A handle's door plate is screwed to a sheet-steel cabinet door and needs a seal between them, good for IP54. The seal should stay on the plate when the fitter handles it.

Positions are from the handle's axis, which is also the centre of the door's 50 mm hole. Mechanism passes through that hole, so keep it free.

The plate's rim is 96 mm square outside and 91.2 mm inside. A steel cover, 90.6 mm square, lies inside it with its back flush with the rim. Four 8.5 mm bosses on a 65 mm square stand 1.35 mm proud of that plane and land on the door, so the gap is always 1.35 mm. Two countersunk screw heads, 5.5 mm across, lie flush in the cover 32 mm above and below the axis. They must stay within reach for service.

On the left, seen from the front, a notch 5.7 mm wide breaks the rim 7.5 mm below the axis. A wall closes it off from the inside. This wall is about 9 mm wide, reaches in to 39 mm from the axis and ends flush with the rim, and the cover is cut away round it. The seal must close on this wall too.

Plan for 20,000 a year.

The bosses fix the gap at 1.35 mm, so the thickness sets the squeeze. Foam 2 mm thick is pressed by 0.65 / 2 = 33%. I use closed-cell EPDM, which does not soak up water, with an adhesive face that keeps it on the plate.

The sheet is 95 mm square. That leaves 0.5 mm to the rim's edge on each side for placing it by hand, and still puts 1.9 mm of foam on the rim. Most of the rest lies on the cover, so the foam also bridges the joint between the two. At the notch there is no rim to press on, but the sheet runs on inward across the wall behind it and seals there.

The middle hole is 50 mm, like the door's. Four 8.8 mm holes fit round the bosses, with 10.6 mm of foam between them and the outer edge, so water has to cross that to reach a door screw. Two 6.5 mm holes leave the cover's screw heads free.

All edges are straight through, so a steel-rule die cuts the piece from sheet.

CAD program (FreeCAD, mm):

```python
"""Gasket."""

import FreeCAD as App
import Part
from FreeCAD import Vector

PLATE = 96
DOOR_PITCH = 65
DOOR_HOLE = 50
GASKET_T = 2
COVER_SCREWS = [(0, 32), (0, -32)]
COVER_SINK = (5.5, 3.3)
DOOR_SCREWS = [(x * DOOR_PITCH / 2, y * DOOR_PITCH / 2) for x in (-1, 1) for y in (-1, 1)]
DOOR_BOSS = (8.8, 3.5)

side = PLATE - 1
gasket = Part.makeBox(side, side, GASKET_T, Vector(-side / 2, -side / 2, 0))
gasket = gasket.makeFillet(2, [e for e in gasket.Edges if e.BoundBox.ZLength > GASKET_T / 2])

holes = [Part.makeCylinder(DOOR_HOLE / 2, GASKET_T)]
for x, y in DOOR_SCREWS:
    holes.append(Part.makeCylinder(DOOR_BOSS[0] / 2, GASKET_T, Vector(x, y, 0)))
for x, y in COVER_SCREWS:
    holes.append(Part.makeCylinder(COVER_SINK[0] / 2 + 0.5, GASKET_T, Vector(x, y, 0)))
gasket = gasket.cut(holes)

result = gasket
Part.show(result)
```
